At the front of a handheld plastic extruder, molten PE or PP at 230 °C leaves the barrel and enters an exchangeable welding shoe. This part joins the two. The barrel's front end is 0, and forward is positive.

- Barrel: M22 x 1.5 thread from -9 to 0. Its flat floor at -12 surrounds the Ø18 bore and is the place to seal.
- The screw's conical tip reaches in: Ø3 at -9, widening to Ø17.8 at -18.
- Shoe holder: bore 18, from 4 to 20 mm. It must turn to any angle before it is clamped, and bears rearward with up to 200 N.
- Catch: a Ø3.5 pin in the holder, at 9 mm, reaches to 7.5 mm from the axis and must keep the holder from sliding off at any angle.
- Shoe: its back lies at 20, with a spigot of Ø11.92 x 5 and a Ø8 melt hole.
- Pressure: up to 150 bar.
- It is fitted with a spanner; 1,000 a year.

Everything here is round about one axis, so it is a turned part, in free-cutting stainless 303, which doesn't rust between jobs.

The shank's end is a lip only 1 mm wide, from Ø18 to 20, so tightening presses it hard on the barrel's floor. For that the collar must not touch first: it stays 0.5 mm clear of the barrel. Pressure pushes with 15 x 254 = 3.8 kN; on some 6 mm of engaged thread that is about 10 MPa of shear.

Inside, a funnel narrows from 18 to 8 mm within 8 mm. It begins flush with the barrel's bore and leaves room for the screw's tip.

The nose is Ø17.96, to turn in the holder. A groove round it, 4 mm wide and down to Ø15, lets the catch pin run to any angle yet holds it lengthwise. The mouth is bored to 12 mm, 5.1 deep, for the shoe's spigot. The Ø30 collar backs the holder and has flats for a 27 mm spanner.

The part in OpenSCAD (millimetres):

```openscad
// Melt nozzle. Seals on the floor of the barrel's M22 x 1.5 thread; the holder's catch screw runs in the groove of its nose.

$fn = 96;
eps = 0.01;

SLIP = 0.04;  // play of a spigot
BORE = 18;
BARREL_END_X = 751;
BARREL_D = 30;
NOZZLE_THREAD = 22;
NOZZLE_DEPTH = 12;
NOZZLE_NOSE_D = 18;
MELT_D = 8;
HOLDER_X = 755;
SHOE_X = 771;
HOLDER_EAR = [-21.5, 5];
NOZZLE_RELIEF_D = 19.7;
THREAD_RELIEF = 3;
NOZZLE_FLATS = 27;
SHOE_SPIGOT_D = 12;
SHOE_SPIGOT = 5;
CATCH_GROOVE_D = 15;
CATCH_GROOVE = 4;

NOZZLE_COLLAR = HOLDER_X - BARREL_END_X;
NOZZLE_END = SHOE_X - BARREL_END_X;
CATCH_START = NOZZLE_COLLAR + HOLDER_EAR[1] - CATCH_GROOVE / 2;

NOZZLE_SHANK = [
    [NOZZLE_THREAD - 2, -NOZZLE_DEPTH],
    [NOZZLE_THREAD, 1 - NOZZLE_DEPTH],
    [NOZZLE_THREAD, 0.5 - THREAD_RELIEF],
    [NOZZLE_RELIEF_D, 0.5 - THREAD_RELIEF],
    [NOZZLE_RELIEF_D, 0.5],
    [BARREL_D, 0.5]
];
NOZZLE_NOSE = [
    [BARREL_D, NOZZLE_COLLAR],
    [NOZZLE_NOSE_D - SLIP, NOZZLE_COLLAR],
    [NOZZLE_NOSE_D - SLIP, CATCH_START],
    [CATCH_GROOVE_D, CATCH_START],
    [CATCH_GROOVE_D, CATCH_START + CATCH_GROOVE],
    [NOZZLE_NOSE_D - SLIP, CATCH_START + CATCH_GROOVE],
    [NOZZLE_NOSE_D - SLIP, NOZZLE_END - 0.5],
    [NOZZLE_NOSE_D - 1, NOZZLE_END]
];
NOZZLE_FUNNEL = [
    [BORE, -NOZZLE_DEPTH - eps],
    [BORE, -NOZZLE_DEPTH],
    [MELT_D, -4]
];
NOZZLE_MOUTH = [
    [MELT_D, NOZZLE_END - SHOE_SPIGOT - 0.1],
    [SHOE_SPIGOT_D, NOZZLE_END - SHOE_SPIGOT - 0.1],
    [SHOE_SPIGOT_D, NOZZLE_END - 0.5],
    [SHOE_SPIGOT_D + 1, NOZZLE_END],
    [SHOE_SPIGOT_D + 1, NOZZLE_END + eps]
];

// Revolves a profile of [diameter, z] about z; it is closed along the axis.
module turned(profile) {
    rotate_extrude()
        polygon(concat(
            [[0, profile[0][1]]],
            [for (p = profile) [p[0] / 2, p[1]]],
            [[0, profile[len(profile) - 1][1]]]
        ));
}

difference() {
    turned(concat(NOZZLE_SHANK, NOZZLE_NOSE));
    turned(concat(NOZZLE_FUNNEL, NOZZLE_MOUTH));
    for (hand = [0, 1])
        mirror([hand, 0, 0])
            translate([NOZZLE_FLATS / 2, -10, 0])
                cube([BARREL_D - NOZZLE_FLATS / 2, 20, NOZZLE_COLLAR + eps]);
}
```
